- Job: closes the back of a servo motor, carries the rear bearing and houses the encoder, which must come out backwards. 3,000 a year.
- Datum: the joint with the housing, 192 mm square with 21 mm bevels. Its 183 mm register, with an O-ring round it, enters 8 mm; four M8 threads on 215 mm at 45°.
- Bearing 72 × 17 mm: from 10 to 27 mm in front of the joint. It must slide as the frame grows, but not creep round. A 300 N wave spring, 3 mm high, pushes it forward.
- Encoder: 58 mm across, from 4.5 to 40 mm behind the joint. Its flat spring, 84 mm across, bolts on 4 mm behind the joint with two M3 on 70 mm, level with the shaft. Its lead comes out 30.5 mm behind the joint, 25° left of the top seen from the shaft end, and must reach the motor's inside.
- Signal socket on top, 31 mm behind the joint, 39 mm left seen from the shaft end: 15 mm lead hole, four M3 on a 20 mm square.
- Lifting lug on the back: two M6, 45 mm right, 64 and 87 mm up; 470 N.
- Bearing load 0.9 kN; coolant splash; 105 °C.

The encoder sits behind the bearing, so I make a well, 86 mm wide at its floor, that opens to the back. A plate with an O-ring closes it, and the motor stays shut when the encoder is changed. The bearing hub reaches 29 mm forward from the joint, which keeps the shield to 45 mm behind it.

A356 is gravity die cast. The well has 3° of draft because the die halves shut on its wall, where a window lets the encoder's lead through. Pads 6 mm high carry the flat spring and leave room for screw heads under it.

The bearing seat has 0.02 mm of play so that the ring can slide. A 2 mm O-ring in a groove at mid-width, squeezed 15 per cent, keeps the ring from creeping. Seat and register are turned together.

The corners are pocketed down to 12 mm ears for the M8 screws. Bosses inside the 5 mm back wall give the cover and lug screws their thread.

The part in CadQuery (millimetres):

```python
"""Rear shield. z = 0 is the joint with the housing; Z points to the shaft end and Y up.

Stations (_AT) are measured along the shaft from the motor's front flange, 325 mm in front of the joint.
"""

from math import radians, tan
import cadquery as cq

SIDE, BEVEL = 192, 21
HALF = SIDE / 2
REAR_JOINT_AT = -325
BACK_AT = -370
DRAFT, EDGE_BREAK = 1.5, 0.4
PITCH = {3: 0.5, 4: 0.7, 5: 0.8, 6: 1, 8: 1.25, 12: 1.75}
CLEAR = {3: 3.4, 4: 4.5, 5: 5.5, 6: 6.6, 8: 9}
TAP_DRILL = {3: 2.5, 4: 3.3, 5: 4.2, 6: 5, 8: 6.8, 12: 10.2}
BOLT_R = 215 / 2
EAR_T = 12
ROOM_R = 89
REGISTER_D = 183
REGISTER_L = 8
LEAD_IN, LEAD_IN_L = 1, 2  # at the mouth of the bearing's seat
RING_CORD = 2
REAR_BEARING, REAR_BEARING_AT = (35, 72, 17), -315  # 6207, floating
SPRING_H = 3
REAR_SEAT_PLAY = 0.02
CREEP_GROOVE_D, CREEP_GROOVE_W = 75.4, 2.6  # its O-ring keeps the floating ring from creeping in the warm seat
REAR_L, REAR_WALL = REAR_JOINT_AT - BACK_AT, 5
WELL_R = 43
WELL_AT = -323
PAD_H = 6
ARM_R = 35
ARM_TAP = 6.5
WELL_DRAFT = 3  # the halves of the die shut on the well's wall, in the window for the encoder lead
CABLE_TURN = 115
COVER_R = 54
COVER_TAP = 11
COVER_RING_D = 95
FACE_GROOVE_W, FACE_GROOVE_DEPTH = 3, 1.5  # for a 2 mm cord
LUG_Y = 45
LUG_SCREWS = (64, 87)
LUG_TAP = 13
LEAD_HOLE_D = 15
ELBOW_AT = -356
ELBOW_Y = -39
ELBOW_SCREWS = 20
ELBOW_TAP = 8.5
ELBOW_HOLE_L = 24


def mirrored(points):
    """An outline that is symmetric about X, from its upper half."""
    return [(x, -y, *r) for x, y, *r in points] + points[::-1]


def outline(points):
    """A sketch through the points; a third number rounds that corner."""
    corners = [p[:2] for p in points]
    sketch = cq.Sketch().polygon([*corners, corners[0]])
    for x, y, *radius in points:
        if radius:
            sketch = sketch.reset().vertices(cq.selectors.NearestToPointSelector((x, y, 0))).fillet(radius[0])
    return sketch.reset()


def turned(points):
    """A round piece from half its section, as (radius, z)."""
    return cq.Workplane("XZ").placeSketch(outline(points)).revolve()


def level(z):
    return cq.Workplane("XY", origin=(0, 0, z))


def around(piece, count, start=0):
    """Copies of a piece in a ring about Z."""
    ring = cq.Workplane("XY")
    for i in range(count):
        ring = ring.add(piece.rotate((0, 0, 0), (0, 0, 1), start + i * 360 / count))
    return ring


def drilled(part, places, d, depth):
    return part.cut(places.circle(d / 2).extrude(-depth, combine=False))


def tapped(part, places, size, depth):
    part = drilled(part, places, size, depth)
    return drilled(part, places, TAP_DRILL[size], depth + 2.5 * PITCH[size])


def facing_back(z):
    return cq.Workplane(cq.Plane((0, 0, z), (1, 0, 0), (0, 0, -1)))


def on_top(across, z):
    return cq.Workplane(cq.Plane((across, HALF, z), (0, 0, 1), (0, 1, 0)))


BODY = [(HALF, HALF - BEVEL), (HALF - BEVEL, HALF), (BEVEL - HALF, HALF), (-HALF, HALF - BEVEL),
        (-HALF, BEVEL - HALF), (BEVEL - HALF, -HALF), (HALF - BEVEL, -HALF), (HALF, BEVEL - HALF)]
REGISTER_BORE = [(ROOM_R - 5, 0), (REGISTER_D / 2 + 0.7, 0), (REGISTER_D / 2, -1.5),
                 (REGISTER_D / 2, -REGISTER_L - 0.5), (ROOM_R - 5, -REGISTER_L - 0.5)]

WELL_Z = WELL_AT - REAR_JOINT_AT
SPRING_Z = REAR_BEARING_AT - SPRING_H - REAR_JOINT_AT
REAR_HUB_Z = REAR_BEARING_AT + REAR_BEARING[2] + 2 - REAR_JOINT_AT
WELL_FLARE = (WELL_Z + REAR_L) * tan(radians(WELL_DRAFT))
WELL = [(0, WELL_Z), (WELL_R, WELL_Z), (WELL_R + WELL_FLARE, -REAR_L), (0, -REAR_L)]
REAR_THROAT_D = 30
COVER_GROOVE_D = COVER_RING_D + RING_CORD
REAR_SEAT_R, CREEP_RING_AT = (REAR_BEARING[1] + REAR_SEAT_PLAY) / 2, REAR_BEARING_AT + REAR_BEARING[2] / 2
REAR_SEAT = [(REAR_SEAT_R + LEAD_IN, REAR_HUB_Z), (REAR_SEAT_R, REAR_HUB_Z - LEAD_IN_L), (REAR_SEAT_R, SPRING_Z), (REAR_THROAT_D / 2, SPRING_Z)]


def rear_shield_body():
    """The rear shield before its seats and holes."""
    floor, hub = REAR_WALL - REAR_L, REAR_BEARING[1] / 2 + 5
    body = cq.Workplane("XY").polyline(BODY).close().extrude(-REAR_L).edges("<Z").fillet(3)
    body = body.cut(turned([(0, 0), (ROOM_R, 0), (ROOM_R - 1.2, floor, 2), (0, floor)]))
    body = body.union(turned([
        (0, REAR_HUB_Z), (hub, REAR_HUB_Z), (hub + 0.6, SPRING_Z), (WELL_R + REAR_WALL, SPRING_Z, 2), (WELL_R + REAR_WALL + WELL_FLARE, floor, 2),
        (WELL_R + 10, floor), (WELL_R + 10, floor - 1), (0, floor - 1)]))

    rib = level(floor - 1).center((WELL_R + ROOM_R) / 2 + 2, 0).rect(ROOM_R - WELL_R + 2, 5).extrude(26, taper=DRAFT)
    body = body.union(around(rib, 4))

    boss = (
        level(floor - 1)
        .moveTo(COVER_R, 6)
        .lineTo(WELL_R + 2, 6)
        .lineTo(WELL_R + 2, -6)
        .lineTo(COVER_R, -6)
        .threePointArc((COVER_R + 6, 0), (COVER_R, 6))
        .close()
        .extrude(15, taper=DRAFT)
    )
    lug = (
        level(floor - 1)
        .center(LUG_Y, sum(LUG_SCREWS) / 2)
        .slot2D(LUG_SCREWS[1] - LUG_SCREWS[0] + 14, 14, 90)
        .extrude(15, taper=DRAFT)
    )
    body = body.union(around(boss, 4, 45)).union(lug)
    body = body.cut(turned(WELL))

    pad = (
        level(WELL_Z + 1)
        .moveTo(ARM_R, 5.5)
        .lineTo(WELL_R + 3, 5.5)
        .lineTo(WELL_R + 3, -5.5)
        .lineTo(ARM_R, -5.5)
        .threePointArc((ARM_R - 5.5, 0), (ARM_R, 5.5))
        .close()
        .extrude(-PAD_H - 1, taper=DRAFT)
    )
    body = body.union(around(pad, 2))

    # lets the encoder lead out of its well
    notch = level(SPRING_Z).center(WELL_R + 5, 0).rect(12.4, 19).extrude(floor - SPRING_Z, taper=1)
    body = body.cut(notch.rotate((0, 0, 0), (0, 0, 1), CABLE_TURN))

    pocket = (
        level(-REAR_L)
        .placeSketch(outline(mirrored([(BOLT_R - 12, 19, 3), (BOLT_R + 3, 19, 3), (BOLT_R + 9, 13, 3)])))
        .extrude(REAR_L - EAR_T, taper=DRAFT)
    )
    return body.cut(around(pocket, 4, 45))


shield = rear_shield_body()
rims = [e for w in shield.faces("<Z").val().innerWires() for e in w.Edges()]
shield = shield.newObject(rims).chamfer(EDGE_BREAK)
shield = shield.cut(turned(REGISTER_BORE))
shield = shield.cut(turned([(0, REAR_HUB_Z), *REAR_SEAT, (REAR_THROAT_D / 2, WELL_Z), (0, WELL_Z)]))
shield = shield.cut(
    level(CREEP_RING_AT - REAR_JOINT_AT - CREEP_GROOVE_W / 2).circle(CREEP_GROOVE_D / 2).extrude(CREEP_GROOVE_W)
)
shield = drilled(shield, level(0).polarArray(BOLT_R, 45, 360, 4), CLEAR[8], EAR_T)
shield = shield.cut(
    level(-REAR_L)
    .circle((COVER_GROOVE_D + FACE_GROOVE_W) / 2)
    .circle((COVER_GROOVE_D - FACE_GROOVE_W) / 2)
    .extrude(FACE_GROOVE_DEPTH)
)
shield = tapped(shield, facing_back(-REAR_L).polarArray(COVER_R, 45, 360, 4), 4, COVER_TAP)
shield = tapped(shield, facing_back(-REAR_L).pushPoints([(LUG_Y, -h) for h in LUG_SCREWS]), 6, LUG_TAP)
shield = tapped(shield, facing_back(WELL_Z - PAD_H).polarArray(ARM_R, 0, 360, 2), 3, ARM_TAP)
shield = drilled(shield, on_top(ELBOW_Y, ELBOW_AT - REAR_JOINT_AT), LEAD_HOLE_D, ELBOW_HOLE_L)
shield = tapped(
    shield, on_top(ELBOW_Y, ELBOW_AT - REAR_JOINT_AT).rarray(ELBOW_SCREWS, ELBOW_SCREWS, 2, 2), 3, ELBOW_TAP
)

result = shield
```
